- Carrier for the four rubber balls on which a drone's flight controller floats.
- Datum: hub centre, angles from the tail.
- Below it the deck has a round hatch, 88 mm wide, through which cables rise to the controller. They need free ways past this part.
- The deck offers M2.5 threads at radius 52, at 60°, 120°, 240° and 300°, under spacers 8 mm high and 5 mm wide.
- The balls stand at radius 24, at 0° and every 90°. Each has a 5 mm neck that snaps into a sheet 2 mm thick.
- A domed cover leaves a radius of 61 mm.
- It carries only 39 g, but mustn't add a soft spring of its own.
- Removed whenever an arm is changed. 500 a year.

The part has to bridge an 88 mm hatch without closing it, so I make it a ring on four arms instead of a disc. It is routed from 2 mm phenolic laminate, the thickness the balls' necks are made for.

The ring runs from 34 to 62 mm diameter, which puts the 5 mm ball holes on its middle line. Outside it, 13 mm stays open to the hatch's edge, and cables rise there between the arms. The four arms lie on two straight lines through the centre and are 10 mm wide. That leaves 3.6 mm beside each 2.7 mm screw hole and covers the 5 mm spacers fully. Their rounded ends reach a radius of 57 mm, 4 mm inside the cover.

Radii of 3 mm where arms meet ring avoid sharp notches and suit a 3 mm cutter. Four screws free the whole mount.

The part in CadQuery (millimetres):

```python
"""Damper base."""

import math
import cadquery as cq

SHEET = 2
M25_CLEAR = 2.7
DAMPER_NECK = 5
DAMPER_R = 24
MOUNT_R = 52
MOUNT_ANGLES = (60, 120, 240, 300)
MOUNT_ARM = 10
MOUNT_RING = 14


def polar(radius, angle, across=0):
    a = math.radians(angle)
    return radius * math.cos(a) - across * math.sin(a), radius * math.sin(a) + across * math.cos(a)


DAMPERS = [polar(DAMPER_R, 90 * k) for k in range(4)]
MOUNT_SCREWS = [polar(MOUNT_R, a) for a in MOUNT_ANGLES]

rim = DAMPER_R + MOUNT_RING / 2
base = cq.Workplane("XY").circle(rim).extrude(SHEET)
for angle in MOUNT_ANGLES[:2]:
    base = base.union(
        cq.Workplane("XY").slot2D(2 * MOUNT_R + MOUNT_ARM, MOUNT_ARM, angle).extrude(SHEET)
    )

base = (
    base.edges("|Z")
    .filter(lambda e: 1 < abs(e.Center().y) < rim)
    .fillet(3)
    .faces(">Z")
    .workplane(origin=(0, 0, SHEET))
    .hole(2 * (rim - MOUNT_RING))
    .pushPoints(DAMPERS)
    .hole(DAMPER_NECK)
    .pushPoints(MOUNT_SCREWS)
    .hole(M25_CLEAR)
)

result = base
```
